This wall of an outdoor camera head carries one end of the tilt shaft and the tilt drive; 100 a year. Datum: tilt axis on the inner face, x forward, z up, in mm. It holds a 25 × 37 × 7 bearing, loaded with about 180 N downward, and a cap with a 37 spigot and six M3 screws on a 55 circle. The base below has M4 threads at (±40, −122) and 4 mm pins at (±52, −122), 5 proud, their spacing ±0.04. Tie bars take M3 screws at (−12, 35) and (44, 2). The drive turns the shaft with up to 8 N m and needs M4 threads at (−51.5, ±10), a 3 mm pin at (−51, −21) and M3 threads at (±5, −44). A sheet hood wraps the edge through (−62, −128), (−62, 28), (−47, 43), (−9, 43), (62, −2) and (62, −128), with five M3 screws.

Bearing and drive share this plate, so the gear mesh doesn't depend on how the wall sits on its base. I mill it from 10 mm 6061 plate on both faces and powder coat it, with the inner face, the edge under the hood, the bore, the slot and every hole masked: a film of 0.08 would keep pins and bearing out.

The 37 mm bore goes straight through: the bearing enters from inside and the cap's spigot from outside, serving as its shoulder.

Two round holes could jam on pins whose spacing varies by 0.04. Only the rear pin gets a reamed 4 mm hole. The front one stands in a slot 6 long and 4.02 wide, which gives it 1 mm each way along the line and still stops the plate from turning. The pins only place the plate; the two base screws hold it by friction. Of the 180 N and the drive's 8 N m, each screw takes at most 180 / 2 + 8000 / 80 = 190 N. Tightened to 1.6 N m, it clamps with about 2 kN and holds 0.15 × 2000 = 300 N. Loose screws would leave up to 180 / 2 + 8000 / 104 = 167 N to a pin, and the slot's flat flank, touched along a line 5 long, would dent under about 550 MPa.

Hole and slot are blind, so no water enters there. The base screws are countersunk, and the 10 mm edge has room for the hood's M3 threads.

The part in CadQuery (millimetres):

```python
"""Drive side plate. x and z run from the tilt axis, as in the brief; y = 0 is the camera head's middle, so the inner face lies at y = -67 and the outer one at y = -77."""

import math
import cadquery as cq

TILT_Z = 876
HOUSING_HALF, SIDE_T, HOOD_T, HOOD_GAP, HOUSING_Z = 67, 10, 2, 0.1, 748 - TILT_Z  # the gap is the film of sealant
HOUSING = [(-64, HOUSING_Z), (-64, 29), (-48, 45), (-8, 45), (64, -1), (64, HOUSING_Z)]
HOOD_REAR_ZS, HOOD_TOP_X, HOOD_FRONT_Z = (21, -45, -110), -34, -110  # flush screws with painted heads
TIE_BARS = [(-12, 35), (44, 2)]
BODY_FLOOR = 12
BODY_SCREWS, BODY_DOWELS = ([(s * x, HOUSING_Z + BODY_FLOOR / 2) for s in (-1, 1)] for x in (40, 52))
DOWEL_SLOT, DOWEL_SLOT_DEPTH = (6, 4.02), 6  # the rear dowel places a side plate; the front one stands in a slot and only keeps it from turning
TILT_BEARING = (25, 37, 7)
SEAL_CAP_PCD = 55
SEAL_CAP_SCREWS = 6
CARRIER_SCREWS, CARRIER_DOWELS = [(-10, -51.5), (10, -51.5)], [(-21, -51)]
READER_SCREWS = [(-44, -5), (-44, 5)]
CLEAR = {2.5: 2.9, 3: 3.4, 4: 4.5, 5: 5.5, 6: 6.6, 8: 9}
PITCH = {2.5: 0.45, 3: 0.5, 4: 0.7, 5: 0.8, 6: 1, 8: 1.25}


def tan(angle):
    return math.tan(math.radians(angle))


def ring_of(diameter, count, start=0):
    return [(diameter / 2 * math.cos(a), diameter / 2 * math.sin(a)) for a in (math.radians(start + 360 * k / count) for k in range(count))]


def shifted(points, by):
    """A clockwise outline with each side moved outward by its own amount."""
    sides = []
    for a, b, d in zip(points, points[1:] + points[:1], by):
        n = cq.Vector(a[1] - b[1], b[0] - a[0], 0).normalized()
        sides.append((n, n.x * a[0] + n.y * a[1] + d))
    return [((c * m.y - d * n.y) / n.cross(m).z, (n.x * d - m.x * c) / n.cross(m).z) for (n, c), (m, d) in zip(sides[-1:] + sides, sides)]


def spun(profile):
    """A profile of (radius, z) revolved about z."""
    return cq.Workplane("XZ").polyline(profile).close().revolve(360, (0, 0, 0), (0, 1, 0)).val()


def placed(hole, workplane, points):
    """The same hole at each point of a workplane that looks out of the work."""
    return workplane.pushPoints(points).eachpoint(lambda loc: hole.moved(loc), useLocalCoordinates=True)


def blind_thread(d, depth):
    """Tapped hole at the major diameter, with the tap drill's run-on and point."""
    r, floor = (d - PITCH[d]) / 2, depth + 2.5 * PITCH[d]
    return spun([(0, 1), (d / 2, 1), (d / 2, -depth), (r, -depth), (r, -floor), (0, -floor - r * tan(31))])


def dowel_hole(d=3, depth=6):
    """Reamed hole, with the drill's run-on and point."""
    r = round(d) / 2 - 0.1
    return spun([(0, 1), (d / 2, 1), (d / 2, -depth), (r, -depth), (r, -depth - 1), (0, -depth - 1 - r * tan(31))])


CORE = shifted(HOUSING, [-HOOD_T - HOOD_GAP] * 5 + [0])  # what the hood wraps

face = HOUSING_HALF + SIDE_T
middle = -HOUSING_HALF - SIDE_T / 2
edge_x = HOUSING[-1][0] - HOOD_T - HOOD_GAP
edge_z = HOUSING[2][1] - HOOD_T - HOOD_GAP

outer = cq.Workplane("XZ", origin=(0, -face, 0))
inner = cq.Workplane(cq.Plane(origin=(0, -HOUSING_HALF, 0), xDir=(0, 0, 1), normal=(0, 1, 0)))  # points are (z, x)
rear = cq.Workplane("ZY", origin=(-edge_x, 0, 0))
top = cq.Workplane("XY", origin=(0, 0, edge_z))
front = cq.Workplane("YZ", origin=(edge_x, 0, 0))

# plate with rounded corners
plate = (
    cq.Workplane("XZ", origin=(0, -HOUSING_HALF, 0))
    .polyline(CORE)
    .close()
    .extrude(SIDE_T)
)
plate = plate.edges("|Y").edges("not <Z").fillet(HOOD_T)
plate = plate.edges("|Y").edges("<Z").fillet(0.5)

# bearing seat, chamfered at the inner face
plate = plate.copyWorkplane(outer).pushPoints([(0, 0)]).hole(TILT_BEARING[1])
plate = plate.faces(">Y").edges(cq.selectors.RadiusNthSelector(-1)).chamfer(0.5)

# tie bars and body screws
plate = plate.copyWorkplane(outer).pushPoints(TIE_BARS).hole(CLEAR[3])
plate = plate.copyWorkplane(outer).pushPoints(BODY_SCREWS).cskHole(CLEAR[4], 2 * 1.12 * 4, 90)

# body dowels
plate = plate.cut(placed(dowel_hole(4), inner, [(z, x) for x, z in BODY_DOWELS[:1]]))
plate = plate.cut(
    cq.Workplane("XZ", origin=(0, -HOUSING_HALF, 0))
    .pushPoints(BODY_DOWELS[1:])
    .slot2D(*DOWEL_SLOT)
    .extrude(DOWEL_SLOT_DEPTH)
)

# seal cap and hood screws
m3 = blind_thread(3, 7)
plate = (
    plate.cut(placed(m3, outer, ring_of(SEAL_CAP_PCD, SEAL_CAP_SCREWS)))
    .cut(placed(m3, rear, [(z, middle) for z in HOOD_REAR_ZS]))
    .cut(placed(m3, top, [(HOOD_TOP_X, middle)]))
    .cut(placed(m3, front, [(middle, HOOD_FRONT_Z)]))
)

# what the worm drive asks of the face that it stands on
plate = (
    plate.cut(placed(blind_thread(4, 6.2), inner, CARRIER_SCREWS))
    .cut(placed(blind_thread(3, 6), inner, READER_SCREWS))
    .cut(placed(dowel_hole(), inner, CARRIER_DOWELS))
)

result = plate
```
